- Painted top of a washstand, under a bowl basin and a tap. Steam and splashes; wood moisture moves by 4 points. 200 a year.
- Datums: case centre line and rear face.
- Case below: 700 mm wide and 395 mm deep at its corners. Its front bows forward 26 mm over a 660 mm chord.
- Wall: 12 mm behind the case.
- Basin: up to 380 mm across, over a 45 mm waste hole on the centre line, 210 mm forward.
- Tap: 35 mm hole, to the basin's right; body and nut 50 mm across. A rail fills the first 34 mm under the top, and a 10 mm screw head sits in it 223 mm to the right.
- Screws from below, 4.8 mm, entering 14 mm: two fixed, ±130 mm across and 387 mm forward; six in slots with 5 mm of play each way, ±300 mm across and 75.5, 190.5 and 305.5 mm forward.
- Load: 500 N. Side bearers are 572 mm apart.

The top is one panel of edge-glued pine, 18 mm thick, with its grain running across the cabinet. Mid-span, 500 N gives 500 × 572 / 4 over about 20,900 mm³, or 3.4 MPa. The pilot holes are 14.5 mm deep and leave 3.5 mm under the painted face.

Boards this deep swell about 432 × 1% = 4.3 mm. The fixed front screws send that movement backwards, where the slots allow it. The tap's nut would move back by up to 3.3 mm with it, more than its 2 mm gap to the rail, so the top must be fitted near the middle of its moisture range. An overhang of 5.5 mm leaves 6.5 mm to the wall.

The tap hole goes 61 mm forward and 185 mm to the right. Its nut then clears the rail by 2 mm and the screw head by 8 mm. It lies 237 mm from the waste, while bowl and tap need 190 + 25 = 215 mm.

The outline follows the bow at the same overhang. The front corners have a 14 mm radius and all long edges 3 mm, which suits stock cutters and holds paint. It is routed from an oversize panel.

CAD program (CadQuery, mm):

```python
"""Top. X = 0 is the case's centre line. Y runs rearward from the case's front corners, so its rear face lies at Y = DEPTH. Z = 0 is the underside."""

import cadquery as cq

WIDTH = 700
DEPTH = 395
STOCK, PLY = 20, 6
INNER = WIDTH / 2 - STOCK
BOW = 26
BOW_R = (INNER**2 + BOW**2) / (2 * BOW)
BOW_Y = BOW_R - BOW
TOP_T, OVERHANG, TOP_CORNER_R, TOP_REAR_R, TOP_EDGE_R = 18, 5.5, 14, 4, 3
DRAIN_D, DRAIN_Y = 45, 185  # standard hole for a vessel basin's waste
TAP_D, TAP_X, TAP_Y = 35, 185, 334  # standard tap hole; a tap 50 across clears a bowl of 420
RAIL_W = 44
REAR = DEPTH - PLY
INSIDE_Y = (REAR + STOCK) / 2
KICKER_X = INNER - RAIL_W / 2
SLOT_PITCH = 115
SLOT_IN = 8
FRONT_SCREWS = [(-130, 8), (130, 8)]
TOP_SCREWS = FRONT_SCREWS + [(s * (KICKER_X - SLOT_IN), INSIDE_Y + k * SLOT_PITCH) for s in (-1, 1) for k in (-1, 0, 1)]
PAN_PILOT = 3.3
TOP_PILOT_DEPTH = 14.5


def bowed(width, rear, thickness, out=0):
    """Board from the bow of the front back to a straight rear edge."""
    blank = cq.Workplane("XY", origin=(0, rear - 2 * DEPTH, 0)).box(
        width, 2 * DEPTH, thickness, centered=(True, False, False)
    )
    bow = cq.Workplane("XY", origin=(0, BOW_Y, 0)).circle(BOW_R + out).extrude(thickness)
    return bow.intersect(blank)


top = bowed(WIDTH + 2 * OVERHANG, DEPTH + OVERHANG, TOP_T, OVERHANG)
top = top.edges("|Z").edges("<Y").fillet(TOP_CORNER_R)
top = top.edges("|Z").edges(">Y").fillet(TOP_REAR_R)
top = top.faces("|Z").edges().fillet(TOP_EDGE_R)

result = (
    top.copyWorkplane(cq.Workplane("XY", origin=(0, 0, TOP_T)))
    .pushPoints([(0, DRAIN_Y)])
    .hole(DRAIN_D)
    .pushPoints([(TAP_X, TAP_Y)])
    .hole(TAP_D)
    .copyWorkplane(cq.Workplane("XY"))
    .pushPoints(TOP_SCREWS)
    .circle(PAN_PILOT / 2)
    .cutBlind(TOP_PILOT_DEPTH)
)
```
